- Carries a 45 kg control cabinet beside a moulder's body.
- Datum: the cabinet floor's front corner on the body's side; x runs along the floor, y to the rear.
- Cabinet floor: 455 × 232 mm, with four M8 bolts at x 48 and 370, y 115 and 185.
- Support: a flat iron seat, 20 mm below the cabinet floor, from x −7 to 103 and y −5 to 200. Four M12 threads at x 18 and 78, y 45 and 175.
- Cable glands hang from the floor, up to 32 mm deep: a row from x 144 to 407 within 22 mm of y 40, and one 35 mm across at x 429, y 165.
- An M6 earth stud, with a nut 14 mm across, hangs from the floor at x 200, y 219.
- Two clips for switch cables are screwed to the shelf's end at x −7: M5, at y 130 and 155, 10 mm below the cabinet floor.
- The door at the rear swings past the floor's edge.
- Load: the cabinet, and 300 N from someone leaning on its far end.
- 360 a year.

The seat holds only the first 103 mm, so the shelf overhangs by 342 mm. Stiffness decides it. I use one flat S235 plate, 452 × 203 mm and 20 mm thick, which just fills the height between seat and cabinet.

The row of glands needs a slot 52 mm wide, which leaves 151 mm of plate beside it. Under 300 N at the far end that section sags about 0.2 mm; 10 mm plate would sag eight times as much. With the cabinet's weight the stress is about 13 MPa.

The thickness also hides the fixing. M12 cap screws sit in 13 mm counterbores with 7 mm under their heads, so the cabinet lies flat over them. Its own bolts go into M8 threads in the plate.

The single large gland lies so near the edge that its 48 mm slot runs out through it.

The outline and slots are cut by laser. The counterbores are milled and the threads tapped. It needs no bends or welds.

The part in build123d (millimetres):

```python
"""Cabinet shelf."""

import math
from collections import namedtuple
from build123d import *

ADD, CUT = Mode.ADD, Mode.SUBTRACT
UP = (0, 0, 1)
DOWN = (0, 0, -1)
LEFT = (-1, 0, 0)
RIGHT = (1, 0, 0)
AFT = (0, 1, 0)
Screws = namedtuple("Screws", "kind d length grip way places")
CAP = "Cap screw"
HEX = "Hex bolt"
BUTTON = "Button screw"
PITCH = {3: 0.5, 4: 0.7, 5: 0.8, 6: 1, 8: 1.25, 10: 1.5, 12: 1.75, 16: 2, 20: 2.5}
CLEARANCE = {3: 3.4, 4: 4.5, 5: 5.5, 6: 6.6, 8: 9, 10: 11, 12: 13.5, 16: 17.5}
COUNTERBORE = {3: 6.5, 4: 8, 5: 10, 6: 11, 8: 15, 10: 18, 12: 20}


def polar(r, angle):
    return r * math.cos(math.radians(angle)), r * math.sin(math.radians(angle))


def aimed(point, way, x_dir=None):
    """The place whose z axis points along way."""
    return Plane(origin=point, x_dir=x_dir or (AFT if abs(Vector(way).X) > 0.99 else Vector(RIGHT) - Vector(way) * Vector(way).X), z_dir=way).location


SHELF_Z = 680
SHELF_T = 20
SHELF_SCREWS = Screws(CAP, 12, 25, 7, DOWN, [(x, y, SHELF_Z) for x in (1840, 1900) for y in (275, 405)])
CABINET_AT = Pos(1822, 230, SHELF_Z + SHELF_T)
CABINET_W = 455
CABINET_D = 232
CABINET_T = 2
CABINET_SCREWS = Screws(HEX, 8, 16, CABINET_T, DOWN, [(x, y, 0) for x in (48, 370) for y in (115, 185)])
CHASSIS_Y = 14
CHASSIS_T = 2
CHASSIS_FACE = CHASSIS_Y + CHASSIS_T
SIDE_FACE = CABINET_W - CABINET_T
DIN_X = 245
DIN_L = 380
RAIL_STOP_W = 9
POWER_LANE = 24
CONTROL_LANE = 56
Device = namedtuple("Device", "width depth nose entry tiers")
Tier = namedtuple("Tier", "lane height above below")  # a step of a case, and the terminals on its upper and its lower face
DEVICES = {
    "Isolator": Device(54, 84, 36, 8, [Tier(POWER_LANE, 84, "2 4 6", "1 3 5"), Tier(CONTROL_LANE, 60, "C1 C2", "")]),
    "Control breaker": Device(45, 80, 45, 5, [Tier(POWER_LANE, 90, "1 3 5", "2 4 6")]),
    "Motor breaker": Device(45, 80, 45, 5, [Tier(POWER_LANE, 90, "1 3 5", "2 4 6"), Tier(CONTROL_LANE, 68, "", "13 14")]),
    "Contactor": Device(45, 95, 36, 5, [Tier(POWER_LANE, 77, "1 3 5", "2 4 6"), Tier(CONTROL_LANE, 56, "13 21 A1", "14 22 A2"), Tier(76, 44, "31 43", "32 44")]),
    "Safety relay": Device(22.5, 115, 58, 4, [Tier(CONTROL_LANE, 99, "A1 13 41", "A2 14 42"), Tier(76, 78, "S11 S12 S33", "S21 S22 S34")]),
    "Power supply": Device(40, 118, 114, 4, [Tier(POWER_LANE, 124, "L1 L2 PE", ""), Tier(CONTROL_LANE, 124, "24V 0V", "")]),
    "Control terminals": Device(15.6, 44, 30, 4, [Tier(POWER_LANE, 50, "1 2 PE", "1 2 PE")]),
    "Cable terminals": Device(35, 48, 36, 5, [Tier(POWER_LANE, 56, "U V W PE", "U V W PE")]),
}
ISOLATOR_AT = (165, 400)
GLAND_Y, SUPPLY_AT = CHASSIS_FACE + POWER_LANE, (SIDE_FACE - POWER_LANE, ISOLATOR_AT[0])
CLIP_T = 2
SMALL_CLIP_SCREW, SUPPLY_CLIP_SCREW = (Screws(BUTTON, d, 10, CLIP_T, DOWN, [(0, 0, 0)]) for d in (5, 6))
MotorCable = namedtuple("MotorCable", "amps contactors lane clamps drop tail drop_by tail_by")  # drop: from the gland to the first clamp; tail: from the last one to the motor
MOTOR_CABLES = {
    "lift": MotorCable(1.1, ("down", "up"), None, 0, None, 610, [], []),
    "bottom": MotorCable(4.6, ("bottom",), 0, 1, 1010, 200, [], []),
    "top": MotorCable(7.9, ("top",), 1, 5, 1050, 605, [], [[400, 700, 330], [345, 790, 560]]),
    "left": MotorCable(7.9, ("left",), 2, 3, 1090, 920, [], [[830, 730, 320], [780, 840, 620], [780, 770, 780]]),
    "right": MotorCable(4.6, ("right",), 3, 2, 1130, 820, [], [[1020, 730, 320], [985, 790, 600], [985, 720, 750]]),
    "feed": MotorCable(5, ("forward", "reverse"), None, 0, 1470, 165, [[2110, 520, 540], [1620, 760, 760], [1535, 720, 1040]], []),
}
SHELF_X, SHELF_Y = (-7, CABINET_W - 10), (4, CABINET_D - 25)
SHELF_CLIPS = {switch: aimed((SHELF_X[0], y, -SHELF_T / 2), LEFT) for switch, y in (("upper", 155), ("lower", 130))}
SWITCHES = {"thickness": ([160, 145, 78, 950], [1870, 300, 500]), "air": ([95, 1020], [1860, 340, 480]), "upper": ([255, 395], [1900, 325, 555]), "lower": ([160, 415], [1915, 310, 540]),
            "head": ([180, 280, 305, 245, 275, 1080], [1880, 370, 470])}
GLAND_STAGGER = 13  # the switches' glands stand in two rows
RAILS = {
    430: {"control breaker": "Control breaker", **{f"{motor} breaker": "Motor breaker" for motor in MOTOR_CABLES}},
    275: {f"{job} contactor": "Contactor" for cable in MOTOR_CABLES.values() for job in cable.contactors},
    103: {"safety relay": "Safety relay", "air gap": "Rail stop", "power supply": "Power supply", **{f"{switch} terminals": "Control terminals" for switch in SWITCHES},
          **{f"{motor} terminals": "Cable terminals" for motor in MOTOR_CABLES}},
}


def turned_by(place, way):
    return tuple(round(v, 12) for v in (place * Pos(way)).position - place.position)


def spot(place, point=(0, 0, 0)):
    return [round(v, 9) for v in (place * Pos(point)).position]


def across(axis, at):
    """The sketch plane square to an axis: y and z across X, x and z across Y, x and y across Z."""
    return {"X": Plane.YZ.offset(at), "Y": Plane.XZ.offset(-at), "Z": Plane.XY.offset(at)}[axis]


def pushed(sketch, axis, span, mode):
    extrude(sketch, span[1] - span[0], dir={"X": RIGHT, "Y": AFT, "Z": UP}[axis], mode=mode)


def outline(points, plane):
    """A closed sketch through (u, v), or (u, v, radius) at a rounded corner."""
    with BuildSketch(plane) as sketch:
        Polygon(*[p[:2] for p in points], align=None)
        for u, v, radius in (p for p in points if len(p) > 2):
            fillet(sketch.vertices().sort_by_distance((u, v, 0))[0], radius)
    return sketch.sketch


def rectangle(us, vs, radius=0):
    return [(u, v, radius) if radius else (u, v) for u, v in ((us[0], vs[0]), (us[1], vs[0]), (us[1], vs[1]), (us[0], vs[1]))]


def prism(points, axis, span, mode=ADD):
    pushed(outline(points, across(axis, span[0])), axis, span, mode)


def lever(a, da, b, db, plane=Plane.XY):
    """A sketch of two circles and the tangents between them: a lever, a slot, a belt's outline."""
    heading = math.degrees(math.atan2(b[1] - a[1], b[0] - a[0]))
    spread = math.degrees(math.acos((da - db) / 2 / math.dist(a, b)))
    first = [Vector(a) + Vector(polar(da / 2, heading + turn)) for turn in (spread, 180, -spread)]
    second = [Vector(b) + Vector(polar(db / 2, heading + turn)) for turn in (-spread, 0, spread)]
    with BuildSketch(plane) as sketch:
        with BuildLine():
            ThreePointArc(*first)
            Line(first[2], second[0])
            ThreePointArc(*second)
            Line(second[2], first[0])
        make_face()
    return sketch.sketch


def link(a, da, b, db, axis, span, mode=ADD):
    pushed(lever(a, da, b, db, across(axis, span[0])), axis, span, mode)


def slot(width, a, b, axis, span):
    link(a, width, b, width, axis, span, CUT)


def drill(d, places, way, span):
    with Locations(*[aimed(Vector(p) + Vector(way) * (sum(span) / 2), way) for p in places]):
        Cylinder(d / 2, abs(span[1] - span[0]), mode=CUT)


def moved(screws, place):
    return screws._replace(way=turned_by(place, screws.way), places=[tuple(spot(place, p)) for p in screws.places])


def tapped(screws, depth=None):
    drill(screws.d, screws.places, screws.way, (0, depth or screws.length - screws.grip + 2 * PITCH[screws.d]))


def cleared(screws, sunk=0):
    drill(CLEARANCE[screws.d], screws.places, screws.way, (-screws.grip, 0))
    if sunk:
        drill(COUNTERBORE[screws.d], screws.places, screws.way, (-screws.grip - sunk, -screws.grip))


def rail_row(z):
    """Name, piece and x of what a rail carries side by side between its end stops."""
    x = DIN_X - DIN_L / 2 + 1
    for name, piece in {"first stop": "Rail stop", **RAILS[z], "last stop": "Rail stop"}.items():
        width = DEVICES[piece].width if piece in DEVICES else RAIL_STOP_W
        yield name, piece, x + width / 2
        x += width


def gland_at(cable):
    """Each gland lies under its cable's terminals."""
    y = GLAND_Y - GLAND_STAGGER * (-1) ** list(SWITCHES).index(cable) if cable in SWITCHES else GLAND_Y
    return next((x, y) for name, _, x in rail_row(min(RAILS)) if name == f"{cable} terminals")


zs = (-SHELF_T, 0)
with BuildPart() as shelf:
    prism(rectangle(SHELF_X, SHELF_Y, 8), "Z", zs)
    slot(52, *[(gland_at(cable)[0], GLAND_Y) for cable in ("thickness", "feed")], "Z", zs)
    slot(48, SUPPLY_AT, (CABINET_W, SUPPLY_AT[1]), "Z", zs)
    cleared(moved(SHELF_SCREWS, CABINET_AT.inverse()), sunk=13)
    tapped(CABINET_SCREWS, SHELF_T)
    for place in SHELF_CLIPS.values():
        tapped(moved(SMALL_CLIP_SCREW, place))

result = shelf.part
```
